In the palm of a fingerless glove, a small radio sender has to stay put while the wearer makes fists, and still come out by hand, without tools, when its cell is flat. The sender measures 62 x 23.6 x 12.7 mm and lies flat on palm cloth 1.5 mm thick; on its top, centred, is a bar key of 36 x 10 mm that stands 2 mm proud and must be pressed by the fingertips through whatever covers it. The holder is worn against the fingers, and 30,000 are needed a year.

Fingertips must work the key through the cover, which rules out a stiff shell. I use the same kind of 1.5 mm stretch cloth as the palm and shape it over a form into a box-like bulge, so that it does not lie taut over the key and hold it down.

Inside, the bulge is 15 mm high against 14.7 mm for sender and key. Above its rounded foot it is about 23.4 mm wide, slightly less than the sender, so the cloth grips lightly. A flange round three sides takes the seam. It is 4 mm wide, with the seam 2 mm from the cut edge: a flange of 2 mm would put the stitches 1 mm from the edge, where they can tear out of the cloth, and a needle that strays by 1 mm would run off the edge or into the bulge. The fourth side is open, and the sender is pushed out there.

The whole pocket is 74 x 34.5 x 16.5 mm. On the glove, the free thumb stall lies beside it, and a corner of the stall's underside would run 1 mm into the flange. I ask the stall's designer to round that corner to 8 mm instead of 4, which leaves 0.3 mm between them. The bulge's upper edges are rounded to 3.5 mm, because fingers close on them at every stroke, and the inner edge at the flange is rounded too.

The part in CadQuery (millimetres):

```python
"""Palm pocket. Sewn on three sides. It grips the sender, which is pushed out of the open end to change its cell."""

import cadquery as cq

STRETCH = 1.5
PILLOW = (74, 34.5, 16.5)
PILLOW_FLANGE = 4  # the seam runs along its middle, 2 from the cut edge
PILLOW_ROOT = 1.8


def pillow(inset=0.0):
    """The bulge of the palm pocket; the form runs on past its mouth."""
    x, y = PILLOW[0] / 2 - PILLOW_FLANGE - inset, PILLOW[1] / 2 - PILLOW_FLANGE - inset
    profile = cq.Sketch().rect(2 * x + 15, 2 * y).vertices().fillet(4 - inset)
    return (
        cq.Workplane("XY", origin=(-15 / 2, 0, 0))
        .placeSketch(profile)
        .extrude(PILLOW[2] - inset, taper=1)
        .faces(">Z")
        .edges()
        .fillet(3.5 - inset)
    )


part = (
    cq.Workplane("XY", origin=(-PILLOW[0] / 2, 0, 0))
    .box(2 * PILLOW[0], PILLOW[1], STRETCH, centered=(True, True, False))
    .union(pillow())
    .cut(pillow(STRETCH))
)
opening = part.faces("<Z").val().innerWires()[0]
part = part.newObject(opening.Edges()).fillet(PILLOW_ROOT)

result = part.intersect(cq.Workplane("XY").box(*PILLOW, centered=(True, True, False)))
```
